We want one connector that puts a ball on the edge of any thin card. In the toy robot it serves three places: the carton's sealing fin (1 mm thick, 19 mm high, flat over 83 mm, with two connectors centred 59 mm apart), the root of a board arm (1.5 mm thick, 18 mm wide), and the cut edge of a paper cup (0.35 mm wall, curved to a radius of 22 mm).

The ball is 11.5 mm in diameter on a 5 mm neck, in line with the sheet. It runs in a slotted socket 16 mm across, so the connector's body starts no nearer than 7.5 mm to the ball's centre.

It must hold a 2 N pull on card of 0.4 mm or more, and go on with no more than 30 N. Children fit and remove it often, indoors. With six in each set, that makes 120,000 a year.

One U-shaped spring in polypropylene covers all three sheets, so one injection mould serves the whole 120,000. It is 21 mm wide, so two fit on the flat of the fin.

The jaws are 2 mm thick at the bend and thin toward their tips, which spreads the bending. Along each edge one front tooth presses the sheet between two rear teeth, 3 mm to either side. The crests overlap by 0.4 mm, so 0.4 mm card opens them by 0.8. At an estimated 8.4 N/mm and a friction of 0.3 on both faces, that holds 4 N when new. Creep may halve it, which only just meets 2 N.

Ramps of 23° ease the card in; the arm should need about 22 N. Between the two rows a 4 mm channel clears the cup's curved wall, which bows about 1.5 mm. A stop rib 19 mm inside the mouth seats the edge, matching the fin's height. The ball is cored, to a wall of about 2.6 mm round its middle, for even cooling.

CAD program (CadQuery, mm):

```python
"""Clip. For a sheet in the plane y = 0."""

from math import cos, radians, sin, tan
import cadquery as cq

FIN_H = 19
BALL_D, NECK_D = 11.5, 5
DRAFT, EDGE_R = 0.6, 0.4
STEP = 0.1  # where a rib or a core runs out into a drafted wall
CLIP_W, CLIP_L, BEND_D, CLIP_WALL = 21, 23.5, 9.6, 2
CLIP_CROWN = 7.6  # from the ball's centre to the bend
JAW_LEAN, JAW_CORNER_R = 5.5, 5.5
JAW_TAPER = 2.5  # the jaws thin toward their tips, so that they spring evenly and the mouth is wide
TOOTH_DEPTH, TOOTH_PITCH = 9.5, 3  # from the bend's centre to the front teeth, and on to the rear ones
TOOTH_SPAN, TOOTH_W, TOOTH_LAND, RAMP = 17, 1.2, 0.4, 23  # over both rows; a sheet rides up the ramps
OVERLAP = 0.4  # the crests pass each other, so that the thinnest sheet opens the jaws
THICKEST, CHANNEL = 2, 4  # the sheet that clears the teeth's roots, and the room between the rows for a curved wall
STOP_W, STOP_T = 18, 1.2  # a rib inside the bend, on which the sheet's edge seats
BALL_CORE_D, BALL_CORE_L = 6.5, 7  # the ball is cored for an even wall
NECK_CORE_D, NECK_CORE_L = 2, 5.5  # the core tapers on into the neck
BEND_R = BEND_D / 2 - CLIP_WALL
BEND_Z = -CLIP_CROWN - BEND_D / 2
TIP_Z = -CLIP_CROWN - CLIP_L
TOOTH_Z = BEND_Z - TOOTH_DEPTH
STOP_Z = TIP_Z + FIN_H
RAIL_END_Z = TIP_Z + 4 * EDGE_R


def polar(r, angle, origin=(0, 0)):
    return origin[0] + r * cos(radians(angle)), origin[1] + r * sin(radians(angle))


def jaw(z):
    """Half the gap between the clip's jaws at z."""
    lean = radians(JAW_LEAN - JAW_TAPER)
    return BEND_R / cos(lean) - (BEND_Z - z) * tan(lean)


def drafted(profile, length):
    """A profile in the plane x = 0, extruded by length to both sides with sharp-cornered draft."""
    wire = profile.val()
    end = wire.offset2D(-length * tan(radians(DRAFT)), "intersection")[0]
    right, left = (cq.Solid.makeLoft([wire, end.moved(cq.Location((x, 0, 0)))]) for x in (length, -length))
    return cq.Workplane(obj=right).union(cq.Workplane(obj=left))


def ball_core():
    """The hollow in the ball."""
    top, knee = BALL_D / 2, BALL_D / 2 - BALL_CORE_L
    floor = knee - NECK_CORE_L
    return (
        cq.Workplane("YZ")
        .polyline([(0, top), (0, floor), (NECK_CORE_D / 2, floor), (BALL_CORE_D / 2 - BALL_CORE_L * tan(radians(2 * DRAFT)), knee), (BALL_CORE_D / 2, top)])
        .close()
        .revolve(360, (0, 0), (0, 1))
    )


def clip_body(outer_lean, inner_lean):
    """The U with its ball: the ball at the origin, the jaws toward -Z, the front jaw at -Y."""
    y, z = polar(BEND_D / 2, -outer_lean, (0, BEND_Z))
    end_y, end_z = polar(CLIP_L, -90 - outer_lean, (y, z))
    inner_y, inner_z = polar(BEND_R, -inner_lean, (0, BEND_Z))
    inner_end_y, inner_end_z = polar(CLIP_L, -90 - inner_lean, (inner_y, inner_z))
    profile = (
        cq.Workplane("YZ")
        .moveTo(y, z)
        .threePointArc((0, BEND_Z + BEND_D / 2), (-y, z))
        .lineTo(-end_y, end_z)
        .lineTo(-inner_end_y, inner_end_z)
        .lineTo(-inner_y, inner_z)
        .threePointArc((0, BEND_Z + BEND_R), (inner_y, inner_z))
        .lineTo(inner_end_y, inner_end_z)
        .lineTo(end_y, end_z)
        .close()
    )
    outline = (
        cq.Workplane("XY", origin=(0, 0, TIP_Z))
        .box(CLIP_W, 2 * BEND_D, -TIP_Z, centered=(True, True, False))
        .edges("|Y and <Z")
        .fillet(JAW_CORNER_R)
    )
    body = drafted(profile, CLIP_W / 2).intersect(outline)

    rim = [f for f in body.faces().vals() if abs(f.normalAt().y) < 1e-3 and (abs(f.normalAt().x) > 0.1 or f.Center().z < TIP_Z + 0.1)]
    rim_edges = [e for f in rim for e in f.Edges()]
    body = body.newObject([e for e in body.edges().vals() if sum(e.isSame(other) for other in rim_edges) == 1]).fillet(EDGE_R)

    neck = cq.Workplane("XY").circle(NECK_D / 2).extrude(-(CLIP_CROWN + CLIP_WALL - EDGE_R))
    body = body.union(cq.Workplane("XY").sphere(BALL_D / 2)).union(neck)
    body = body.faces("%CYLINDER").faces(">Z").edges("not %LINE").fillet(EDGE_R)
    return body.cut(ball_core())


def channel():
    """The room between the two rows of teeth, from the clip's mouth to the last tooth."""
    return (
        cq.Workplane("XY", origin=(0, 0, TIP_Z))
        .rect(TOOTH_SPAN - 2 * TOOTH_W, CHANNEL)
        .extrude(TOOTH_Z + TOOTH_PITCH + TOOTH_LAND - TIP_Z, taper=DRAFT)
    )


def ramp(rise):
    """The length over which a tooth leads a sheet in."""
    return rise / tan(radians(RAMP))


crest, root = -OVERLAP / 2 - TOOTH_SPAN / 2 * tan(radians(DRAFT)), jaw(RAIL_END_Z) + STEP
clip = clip_body(JAW_LEAN, JAW_LEAN - JAW_TAPER)
for side, teeth in ((-1, [TOOTH_Z]), (1, [TOOTH_Z + TOOTH_PITCH, TOOTH_Z - TOOTH_PITCH])):
    # A rail that runs out toward the mouth, and its teeth: ramps in front, square behind
    corners = []
    for top in (z + TOOTH_LAND / 2 for z in teeth):
        corners += [(THICKEST / 2, top), (crest, top), (crest, top - TOOTH_LAND), (THICKEST / 2, top - TOOTH_LAND - ramp(THICKEST / 2 - crest))]
    corners[0] = (BEND_R, corners[0][1])
    corners += [(root, RAIL_END_Z), (root + EDGE_R, RAIL_END_Z)]
    rail = cq.Workplane("YZ").polyline([(side * y, z) for y, z in corners[::side]]).close()
    clip = clip.union(drafted(rail, TOOTH_SPAN / 2))
clip = clip.cut(channel())

stop_h = BEND_Z + BEND_R + EDGE_R - STOP_Z
stop = cq.Workplane("YZ").center(0, STOP_Z + stop_h / 2).rect(STOP_T, stop_h)
clip = clip.union(drafted(stop, STOP_W / 2))

result = clip
```
